The left door of a toy car swings out on two bars as a robot's arm, and this piece joins door and bars. Measure inward from the face of the door's locating boss, and y rearward and z up from the screw's axis. The door has a 1.8 mm peg at y = -5, z = -5, and a screw boss 4 mm thick that ends 2.4 inward. Its outer skin is about 3.1 outward. The screw is 1.7 × 5 mm. The bars' eyes are 2 mm thick and 4 mm across, and turn through 77° on upright 1.5 × 5 mm knurled steel pins. The front pin stands 3.4 inward at y = -12.1, with its eye from z = -2.9 to -0.9; the rear one 5.4 inward at y = 1.9, with its eye from -8.5 to -6.5. A blocked arm puts 5 N on a pin. Yearly need: 100,000.

Loads are small and the shape is intricate, so the bracket is one ABS moulding. Core pins form the upright holes.

A 1.2 mm plate lies on the door's boss. A hole on the peg and a single screw fix it without letting it turn.

The screw sits in a cup that reaches 3.6 inward over the door's boss. With its head on the plate itself, the 5 mm screw would end 3.8 outward and come through the door's skin. From the cup it ends 1.4 outward and still has 3.8 mm of thread in the door.

Each bar runs between two jaws with a gap of 2.2 mm, 0.2 more than the eye. The jaws are 1.4 mm thick at the root and their holes are 1.48 mm, so the pins are held at both ends and only the bar turns. The bars push square to the pins, so the two longer rear jaws share 5 N across their 4.6 mm width: each root has a section modulus of 1.4 × 4.6² / 6 = 4.9 mm³ and bends with 5 × 4.2 / (2 × 4.9) = 2.1 MPa. Along the pin, with all 5 N on one jaw, it would be 5 × 4.2 / 1.5 = 14 MPa.

The part in CadQuery (millimetres):

```python
"""Left bracket, drawn where it lies in the folded car: x outward from the car's middle, y rearward, z up.
The face of the door's locating boss is at x = 28.2, the screw's axis at y = -25.5, z = 22."""

import math
import cadquery as cq

WALL = 1.2
PLAY = 0.1
SCREW_HOLE = 1.9
BOSS = 3.8
PIN = 1.5
TIGHT = 0.02  # under a knurl


def polar(centre, radius, angle):
    return (centre[0] + radius * math.cos(math.radians(angle)), centre[1] + radius * math.sin(math.radians(angle)))


FRONT_POST, REAR_POST = (18.3, -71), (16.3, -57)
BAR = 34
BAR_SHUT = 11
BAR_T = 2
UPPER_Z, LOWER_Z, BAR_CRANK = 19.1, 16.35, 2.8
FRONT_KNUCKLE, REAR_KNUCKLE = (polar(post, BAR, 90 - BAR_SHUT) for post in (FRONT_POST, REAR_POST))
BRACKET_X, BRACKET_SEAT = (27, 28.2), 24.6
BRACKET_SCREW, BRACKET_PEG = (-25.5, 22), (-30.5, 17)


def peg(at, d, start, end):
    """A round hole along x, d across."""
    return cq.Workplane("YZ", origin=(start, *at)).circle(d / 2).extrude(end - start)


def bore(x, y, d, mouth, end, lead=0.25):
    """An upright hole with a lead-in at its mouth."""
    hole = cq.Workplane("XY", origin=(x, y, mouth)).circle(d / 2).extrude(end - mouth)
    cone = cq.Solid.makeCone(d / 2 + 2 * lead, d / 2, 2 * lead, cq.Vector(x, y, mouth - lead), cq.Vector(0, 0, 1))
    return hole.union(cq.Workplane(obj=cone))


def make_left_bracket():
    bracket = (
        cq.Workplane("YZ", origin=(BRACKET_X[0], 0, 0))
        .polyline([(-40.1, 17.5), (-33, 14.6), (-26.4, 11.9), (-21.1, 11.9), (-21.1, 22.5), (-23.4, 25.2), (-28, 25.2), (-33, 22.7), (-40.1, 22.7)])
        .close()
        .extrude(BRACKET_X[1] - BRACKET_X[0])
        .edges("|X")
        .edges(cq.selectors.BoxSelector((26, -29, 22), (29, -21, 26)))
        .fillet(2)
    )
    boss = cq.Solid.makeCone(6.4 / 2, 5.6 / 2, BRACKET_X[0] - BRACKET_SEAT, cq.Vector(BRACKET_X[0], *BRACKET_SCREW), cq.Vector(-1, 0, 0))
    bracket = bracket.union(cq.Workplane(obj=boss))

    for (x, y), z in ((FRONT_KNUCKLE, UPPER_Z), (REAR_KNUCKLE, LOWER_Z - BAR_CRANK)):
        jaw = [(BRACKET_X[0] + 0.2, y - 2.3), (BRACKET_X[0] + 0.2, y + 2.3), (x - 2, y + 2.1), (x - 2, y - 2.1)]
        for low in (z - 1.5, z + BAR_T + PLAY):
            side = [(BRACKET_X[0] + 0.4, low), (BRACKET_X[0] + 0.4, low + 1.4), (x - 3, low + 1.33), (x - 3, low + 0.07)]
            wedge = cq.Workplane("XZ", origin=(0, y + 3, 0)).polyline(side).close().extrude(6)
            bracket = bracket.union(
                cq.Workplane("XY", origin=(0, 0, low - 1))
                .polyline(jaw)
                .close()
                .extrude(4)
                .edges("|Z")
                .edges("<X")
                .fillet(2)
                .intersect(wedge)
            )
        bracket = bracket.cut(bore(x, y, PIN - TIGHT, z - 1.5, z + BAR_T + 2))

    return (
        bracket.cut(peg(BRACKET_SCREW, BOSS + 0.3, 30, BRACKET_SEAT + WALL))
        .cut(peg(BRACKET_SCREW, SCREW_HOLE, 30, 20))
        .cut(peg(BRACKET_PEG, 1.9, 30, 26))
    )


result = make_left_bracket()
```
